A rotary mower's blade spins under a flat steel deck. Two equal guards close the chamber at the sides and rear; this is one of them.

- Datum: the blade's axis and the deck's underside.
- The tips sweep a radius of 400 mm at 96 m/s. Their cutting edge is 90 mm below the deck. Cover it by at least 10 mm more.
- Keep at least 15 mm from the tips.
- The rubber tracks run 440 mm to each side of the axis. Keep 10 mm from them.
- The two guards meet on the centre line at the rear. In front, each ends at a side plate whose rear edge is 192 mm ahead of the axis and 380 mm out.
- Stones strike it; clippings must still fall out below.
- 600 a year.

The room lies between 415 and 430 mm from the axis. I put the outside at 425 mm and use 3 mm sheet, so the tips have 22 mm and the track 15 mm.

A constant radius means a flat strip rolled once, with no press tool. S235 rolls easily, welds to the deck and dents before it cracks. Whether 3 mm stops a stone at full tip speed must be shown by a thrown-object test.

The strip is 105 mm deep, so it reaches 15 mm below the cutting edge. The bottom stays open for the clippings. Each guard spans 118° from the rear centre line. An arc of 116° ends about 6 mm short of the side plate and leaves a slit over the strip's whole depth, through which small stones can fly out. One of 117° passes the plate's rear edge by less than 1 mm, which a strip cut slightly short would lose. At 118° the guard runs about 7 mm past that edge, inside the plate. The gap at the edge is about 1 mm, and a weld along the edge closes it over the strip's whole depth. Both guards are the same plain part, turned to the left or the right, welded to the deck and to each other at the rear.

CAD program (OpenSCAD, mm):

```openscad
// Skirt. One side of the cutting chamber, about the blade's axis; the two meet at the rear, where they guard the blade at every height of cut and stop the rubber apron that hangs behind them. The mulch drops out under their edge.
//
// The blade's axis is z, upward, and the deck's underside is at z = 150. The strip is drawn centred on +x, which is rearward; in place it is turned by half its arc to the left or the right.

$fn = 360;

DECK_R = 425;
DECK_Z = 154;
DECK_T = 4;
SKIRT_Z = 45;
SKIRT_T = 3;

SKIRT_ARC = [0, 118]; // degrees from the rear centre line; the front end laps the side plate's rear edge by about 7 mm, and is welded to it

half = (SKIRT_ARC[1] - SKIRT_ARC[0]) / 2;

module skirt() {
    rotate([0, 0, -half])
        rotate_extrude(angle = 2 * half)
            translate([DECK_R - SKIRT_T, SKIRT_Z])
                square([SKIRT_T, DECK_Z - DECK_T - SKIRT_Z]);
}

skirt();
```
